Water must not get in under the hood where a motor's power lead enters (IP67). We need the seal between that hood and the socket it covers.

The socket has a rectangular groove, centred under the hood: 15.8 x 12.6 mm outside with 1.2 mm corners, 11.2 x 8.0 mm inside, and 1.2 mm deep. The hood's flat foot closes the groove from above, drawn hard down by two screws, and has an opening of 12.2 x 9.0 mm in its middle. Oil mist and washing water are normal. The hood comes off when a lead is replaced. 100,000 a year.

The groove is flat and the seal has one thickness, so a frame cut from NBR sheet on a steel-rule die will do. A moulded ring would need a tool for nothing. NBR stands the oil.

Sheet of 1.5 mm in a groove 1.2 mm deep is squeezed by 0.3 mm, a fifth. Rubber does not shrink when squeezed, it moves sideways, so the strip must not fill the groove. At 1.5 mm wide it has a section of 2.25 mm² in a groove of 2.3 x 1.2 = 2.76 mm².

I place that strip toward the outside: 15.5 x 12.3 mm over all, 0.15 mm from the groove's outer wall, so it drops in and centres itself. Its inside is then 12.5 x 9.3 mm, just outside the hood's opening, and the foot presses on its full width.

The model, in build123d:

```python
"""Hood gasket. Squeezed by a fifth between the hood and the socket's groove"""

from build123d import *

HOOD_W = 15.6
HOOD_L = 12.4
HOOD_WALL = 1.7
GASKET_W = 1.5
GASKET_T = 1.5
HOOD_ROOM_W, HOOD_ROOM_L = HOOD_W - 2 * HOOD_WALL, HOOD_L - 2 * HOOD_WALL
GASKET_INSIDE = (HOOD_ROOM_W + 0.3, HOOD_ROOM_L + 0.3, 0.5)  # width, length, corner
GASKET_OUTSIDE = (GASKET_INSIDE[0] + 2 * GASKET_W, GASKET_INSIDE[1] + 2 * GASKET_W, 1.1)

with BuildPart() as gasket:
    with BuildSketch():
        RectangleRounded(*GASKET_OUTSIDE)
        RectangleRounded(*GASKET_INSIDE, mode=Mode.SUBTRACT)
    extrude(amount=GASKET_T)

result = gasket.part
```
